Solenoid valves on a peroxide-fuelled test lander have a plunger that runs inside the pressure, with the coil outside it. This part closes the valve body and guides the plunger. Heights are from the body's face.

- Body: M22 x 1.5 thread, 14 mm deep; at the face an O-ring 24 x 2 in a recess 28 mm across.
- Plunger: 15.92 mm across, sliding along the axis.
- Fixed magnet core: 18 mm across, butt welded on at 18 mm, with a short cone that centres in a 16 mm bore.
- Coil: bore 18.3 mm, resting at 4 mm.
- The magnetic field must cross to the plunger and not run along this part.
- 37.5 bar, and 45 bar if the relief valve opens. No sliding seal to the outside.
- It is unscrewed for service with an ordinary spanner.
- Wetted by concentrated peroxide.

Six a year are wanted, three for each lander.

A leak path is avoided by making thread, flange and guide tube from one piece of 316. This steel is practically non-magnetic, so the field has to cross the tube to the plunger, and peroxide tolerates it.

The tube is 18 mm outside and 16 mm inside. Its 1 mm wall counts as air gap for the magnet, so I keep it thin: at 45 bar it sees 4.5 x 8.5 / 1 = 38 MPa. The plunger has 0.08 mm of play in it, and a small cone at the bore's mouth leads it in.

The flange is 34 mm across and 4 mm thick, which sets the coil at its height. Two flats 30 mm apart take the spanner and still cover the 28 mm O-ring recess. The thread reaches 10 mm into the body, with a relief behind it so that the flange seats fully.

The tube's top edge has a 0.5 mm bevel for the weld. Everything is turned except the flats, which are milled.

The part in FreeCAD (millimetres):

```python
"""Bonnet. Thread, spanner flats and the sealed guide sleeve in one piece."""

import FreeCAD as App
import Part
from FreeCAD import Vector

M22F_D = 22
BONNET_RELIEF_D, BONNET_RELIEF_WIDTH = 19.6, 2.5
BONNET_D, BONNET_FLATS, BONNET_T, BONNET_THREAD, SLEEVE_D, SLEEVE_BORE, SLEEVE_TOP = 34, 30, 4, 10, 18, 16, 18
WELD_BEVEL = 0.5


def turned(profile):
    """A turned piece: profile is its outside from the lowest z up, and its inside likewise."""
    outside, inside = profile
    points = [Vector(r, 0, z) for r, z in outside + inside[::-1]]
    face = Part.Face(Part.makePolygon(points + points[:1]))
    return face.revolve(Vector(0, 0, 0), Vector(0, 0, 1), 360)


BONNET = (
    [
        (M22F_D / 2 - 1.1, -BONNET_THREAD),
        (M22F_D / 2, 1.1 - BONNET_THREAD),
        (M22F_D / 2, -BONNET_RELIEF_WIDTH),
        (BONNET_RELIEF_D / 2, -BONNET_RELIEF_WIDTH),
        (BONNET_RELIEF_D / 2, 0),
        (BONNET_D / 2, 0),
        (BONNET_D / 2, BONNET_T),
        (SLEEVE_D / 2, BONNET_T),
        (SLEEVE_D / 2, SLEEVE_TOP - WELD_BEVEL),
        (SLEEVE_D / 2 - WELD_BEVEL, SLEEVE_TOP),
    ],
    [
        (SLEEVE_BORE / 2 + 0.4, -BONNET_THREAD),
        (SLEEVE_BORE / 2, 0.8 - BONNET_THREAD),
        (SLEEVE_BORE / 2, SLEEVE_TOP),
    ],
)

flats = Part.makeBox(BONNET_FLATS, 2 * BONNET_D, 4 * SLEEVE_TOP,
                     Vector(-BONNET_FLATS / 2, -BONNET_D, -2 * SLEEVE_TOP))

result = turned(BONNET).common(flats)
Part.show(result)
```
